- Sets the air gaps of a three-phase inverter's output choke, and with them its inductance: 0.29 mH is wanted.
- The choke has 44 turns on a core of 16 × 45 mm. Each of its two legs is a stack of three iron blocks between two C-cores, with one spacer in each of the four joints.
- The foil winding begins 1.5 mm from the leg's sides; stray flux should not reach it.
- The spacer is glued to flat iron on both faces. The leg is stacked inside the coil's sleeve, which has 0.5 mm of play on each side, and the spacer goes in through an end plate's window of 16.3 × 45.3 mm.
- Load: the gaps pull shut, with 390 N a leg at the trip current of 135 A (1.17² T² × 720 mm² / 2µ0). In service the pull pulses 100 times a second.
- It lies in a potted choke, in the choke's own heat.
- 96,000 a year, at 24 an inverter.

Thickness is the one size here that the choke's behaviour hangs on. Eight spacers of 0.8 mm make 6.4 mm of gap round the core, and µ0 × 44² × 720 mm² / 6.4 mm = 0.27 mH. Flux that bulges out at the gaps adds about 7%, which gives 0.29 mH. If each were 0.1 mm thicker, the gap would grow by an eighth and the inductance would fall by a ninth.

With four gaps to a leg, each is also shorter than the 1.5 mm to the foil, so little stray flux gets there.

The material must be neither magnetic nor conducting, and must keep its thickness when hot. Aramid paper does this. The spacer covers the whole face, 16 × 45 mm, so the pull presses it with only 390 / 720 = 0.54 MPa and the glue has the largest area. It does not stand out past the iron, as the end plate's window leaves it only 0.15 mm on each side and a larger one would catch there.

A plain rectangle nests without waste between cuts, and die cutting suits 96,000 a year.

The part in FreeCAD (millimetres):

```python
"""Output gap spacer."""

import FreeCAD as App
import Part
from FreeCAD import Vector

# Output choke
build = 16
strip = 45
gap = 0.8

spacer = Part.makeBox(build, strip, gap, Vector(-build / 2, -strip / 2, 0))

result = spacer
Part.show(result)
```
